Chips must be kept out of a greased ball nut at both ends by one ring design, 20,000 a year, sitting flush in a recess 31.5 mm across and 6 mm deep with a 0.5 mm corner radius, round a turning shaft that it should not rub. The shaft is 24 mm over its crests with a 7.5 mm right-hand lead; its groove has two 2.55 mm arcs centred 12.62 mm from the axis and 0.12 mm past the groove's middle, with 0.8 mm rounded edges. Taking the ring's outer face as zero, depth into the nut as positive, and angles right-handed about that direction from where the groove's middle is 0.75 mm deep, an M3 screw with a 2 mm dog, 1 mm long, meets the ring at −18° and 4 mm deep at the front of the nut, or at 258° and 3 mm deep at the rear.

A plain round hole would leave the thread groove open to chips, so the lip has to follow the thread. That shape suits moulding, and PA6 is soft enough not to score the shaft if it touches.

The lip is 1.5 mm thick and stands 0.15 mm clear of crest and groove. The ring is 31.35 mm across, so it can sit 0.075 mm off centre and still not rub. With so thin a lip, the rib in the groove is less than one turn long, and the mould can part along its ridge. Behind the lip the bore opens to 26.5 mm, which leaves room for grease and a rim about 2.4 mm thick.

The rim has 0.5° of draft for the mould, and a 0.5 mm chamfer lets the ring seat past the recess's corner radius. Two 2.2 mm holes through the rim, 84° apart, take the dog at either end of the nut, so one moulding fits both. They are drilled in a jig afterwards, which saves side cores.

The part in FreeCAD (millimetres):

```python
"""Wiper."""

import FreeCAD as App
import Part
from FreeCAD import Vector
from math import cos, hypot, pi, radians, sin, sqrt, tan

LEAD = 7.5
PITCH_R = 25 / 2  # ball centres, ISO 3408 nominal diameter 25
BALL_D = 4.762
ARCH_R, CREST_R = 2.55, 0.8  # the steel grooves of shaft and nut, chased to form, nitrided and polished, for want of a thread roller or grinder
CONTACT_ANGLE, PRELOAD = 45, 0.002  # the balls are this much oversize and bear on all four flanks: no backlash, about 450 N
SKEW = hypot(1, sin(radians(CONTACT_ANGLE)) * LEAD / (2 * pi * PITCH_R))  # a ball's path is wider in a plane through the axis
ARCH_SHIFT = (ARCH_R - SKEW * (BALL_D - PRELOAD) / 2) * cos(radians(CONTACT_ANGLE))
RUN_OUT = 0.05  # a groove's rounded edge ends this far clear of the land
SHAFT_D = 24
NUT_L = 59
POCKET_Z, POCKET_ANGLE = 43.5, 90  # the nut's rearmost ball-return pocket, from which the groove is set out
NUT_PHASE = (POCKET_Z + LEAD / 2 - LEAD * POCKET_ANGLE / 360) % LEAD
DRAFT = 0.5
WIPER_D = 31.5
WIPER_W, WIPER_BORE, WIPER_PLAY, WIPER_CORNER = 6, 26.5, 0.15, 0.5
LIP_T, LIP_GAP = 1.5, 0.15
SCREW_Z = (4, NUT_L - 3)
DOG_HOLE_D = 2.2  # through the wiper's rim
FRONT_TURN, REAR_TURN = ((z - NUT_PHASE) * 360 / LEAD for z in (LIP_T / 2, NUT_L - LIP_T / 2))  # each lip in the groove
DOG_HOLES = ((-FRONT_TURN, SCREW_Z[0]), (REAR_TURN, NUT_L - SCREW_Z[1]))  # angle, z

AXIS = Vector(0, 0, 1)


def groove_section(side, land, edge_r, gap):
    """The gothic arch of the shaft (side -1) or the nut (side 1) up to the radius land, smaller all round by gap."""
    r, centre, mouth = ARCH_R - gap, PITCH_R - side * ARCH_SHIFT, land - side * (RUN_OUT + gap)
    root = centre + side * sqrt(r**2 - ARCH_SHIFT**2)
    # The rounded edge touches the arch and the mouth
    round_r = edge_r + gap
    round_x = mouth + side * round_r
    half = sqrt((r + round_r) ** 2 - (round_x - centre) ** 2) - ARCH_SHIFT
    touch = r / (r + round_r)
    diagonal = sqrt(0.5)
    flank = [
        (root, 0),
        (centre + side * r * diagonal, r * diagonal - ARCH_SHIFT),
        (centre + touch * (round_x - centre), touch * (half + ARCH_SHIFT) - ARCH_SHIFT),
        (round_x - side * round_r * diagonal, half - round_r * diagonal),
        (mouth, half),
    ]
    points = [Vector(x, 0, -z) for x, z in reversed(flank)] + [Vector(x, 0, z) for x, z in flank[1:]]
    arcs = [Part.Arc(*points[i:i + 3]).toShape() for i in (0, 2, 4, 6)]
    back = Part.makePolygon([points[-1], Vector(mouth - side, 0, half), Vector(mouth - side, 0, -half), points[0]])
    return Part.Wire(arcs + back.Edges)


def coil(section):
    """The section swept along the lead."""
    helix = Part.Wire(Part.makeHelix(LEAD, LEAD, PITCH_R))
    return helix.makePipeShell([section], True, True)


def wiper_blank():
    """A ring whose lip, at the outer face z = 0, follows the shaft's thread."""
    lip, bore, rim, lean = SHAFT_D / 2 + LIP_GAP, WIPER_BORE / 2, (WIPER_D - WIPER_PLAY) / 2, WIPER_W * tan(radians(DRAFT))
    ring = Part.makeCone(rim, rim - lean, WIPER_W)
    ring = ring.makeChamfer(WIPER_CORNER, [e for e in ring.Edges if e.CenterOfMass.z > WIPER_W - 0.1])
    ring = ring.cut(Part.makeCylinder(lip, WIPER_W))

    thread = coil(groove_section(-1, SHAFT_D / 2, CREST_R, LIP_GAP))
    thread = thread.rotated(Vector(), AXIS, 180).translated(Vector(0, 0, (LIP_T - LEAD) / 2))
    blank = ring.fuse(thread)
    blank = blank.cut(Part.makeCylinder(WIPER_D, LEAD, Vector(0, 0, -LEAD)))

    # Room for grease behind the lip
    room = Part.makeCone(bore, bore + 2 * lean, LEAD, Vector(0, 0, LIP_T))
    room = room.makeFillet(WIPER_CORNER, [e for e in room.Edges if e.CenterOfMass.z < LIP_T + 0.1])
    return blank.cut(room).removeSplitter()


wiper = wiper_blank()
# One hole serves at the nut's front, one at its rear; it is lined up by a pin through the tapped hole
for angle, z in DOG_HOLES:
    hole = Part.makeCylinder(DOG_HOLE_D / 2, (WIPER_D - SHAFT_D) / 2, Vector(SHAFT_D / 2, 0, z), Vector(1, 0, 0))
    wiper = wiper.cut(hole.rotated(Vector(), AXIS, angle))

result = wiper
Part.show(result)
```
